Spilled liquid and wiping alcohol run through the tapped holes of a measuring table's 4 mm top skin, and this part must keep them out of the hollow core. From the table's middle, the 1/4-20 holes form 58 columns and 46 rows at 25.4 mm, the first at 12.7 mm each way, and screw tips come up to 5 mm below the skin. Inside walls 1512 x 1208 mm apart, 0.8 mm webs at 50.8 mm pitch both ways must still reach the skin midway between rows: those along the rows do so up to 743 mm from the middle, and those across them are notched 9 mm deep and 16.4 mm wide at every row. An elastic sealant bonds it to the skin's underside. It carries no load; 12 a year.

A cup under each hole would mean 2668 pieces. Instead, one 8 mm PVC sheet, 1510 x 1158 mm, has a channel for each row. PVC stands up to the wiping alcohol and is easily routed flat on a vacuum table; twelve a year would not repay a mould.

The 46 channels are 10 mm wide and 6 mm deep, so the screw tips stay clear of a closed 2 mm floor. Between them, 45 slots go right through, also 10 mm wide, and the webs pass up through these to the skin. That leaves 2.7 mm of wall on each side of a channel, which is enough for a part that only holds liquid. The sealant must run unbroken along these walls and round the channels' ends: the webs' notches are 1 mm deeper than the sheet, so they don't press it to the skin, and a gap there would let liquid over into the slots. Each rung is 15.4 mm wide and fits the webs' 16.4 mm notches. The slots end 746 mm from the middle, just past the long webs, and the uncut ends hold the sheet together as one piece.

The model, in FreeCAD:

```python
"""Seal sheet."""

import FreeCAD as App
import Part
from FreeCAD import Vector


def row(first, pitch, count):
    return tuple(first + k * pitch for k in range(count))


def spread(pitch, count):
    return row(-pitch * (count - 1) / 2, pitch, count)


TABLE_W = 1524
GRID, GRID_COLUMNS, GRID_ROWS = 25.4, 58, 46
WALL_INSET, WALL_T = 3, 3
CORE_W = TABLE_W - 2 * (WALL_INSET + WALL_T)
SEAL_T = 8
SEAL_CHANNEL = 10
SEAL_FLOOR = 2
SEAL_GAP_L = 1482
SEAL_RUNG = GRID - SEAL_CHANNEL


def make_slot(length, width, y, z, depth):
    """A slot along x, length between its end centres, from z down."""
    x, r = length / 2, width / 2
    outline = Part.Wire([
        Part.LineSegment(Vector(-x, y - r, z), Vector(x, y - r, z)).toShape(),
        Part.Arc(Vector(x, y - r, z), Vector(x + r, y, z), Vector(x, y + r, z)).toShape(),
        Part.LineSegment(Vector(x, y + r, z), Vector(-x, y + r, z)).toShape(),
        Part.Arc(Vector(-x, y + r, z), Vector(-x - r, y, z), Vector(-x, y - r, z)).toShape(),
    ])
    return Part.Face(outline).extrude(Vector(0, 0, -depth))


def make_seal_sheet():  # a blind channel under each row of holes keeps spills from the core, which passes between them; it carries no load
    half_x = CORE_W / 2 - 1
    half_y = spread(GRID, GRID_ROWS)[-1] + SEAL_RUNG / 2
    sheet = Part.makeBox(2 * half_x, 2 * half_y, SEAL_T, Vector(-half_x, -half_y, 0))
    slots = []
    for count, length, depth in ((GRID_ROWS, GRID * (GRID_COLUMNS - 1), SEAL_T - SEAL_FLOOR), (GRID_ROWS - 1, SEAL_GAP_L, SEAL_T)):
        for y in spread(GRID, count):
            slots.append(make_slot(length, SEAL_CHANNEL, y, SEAL_T, depth))
    return sheet.cut(slots)


result = make_seal_sheet()
Part.show(result)
```
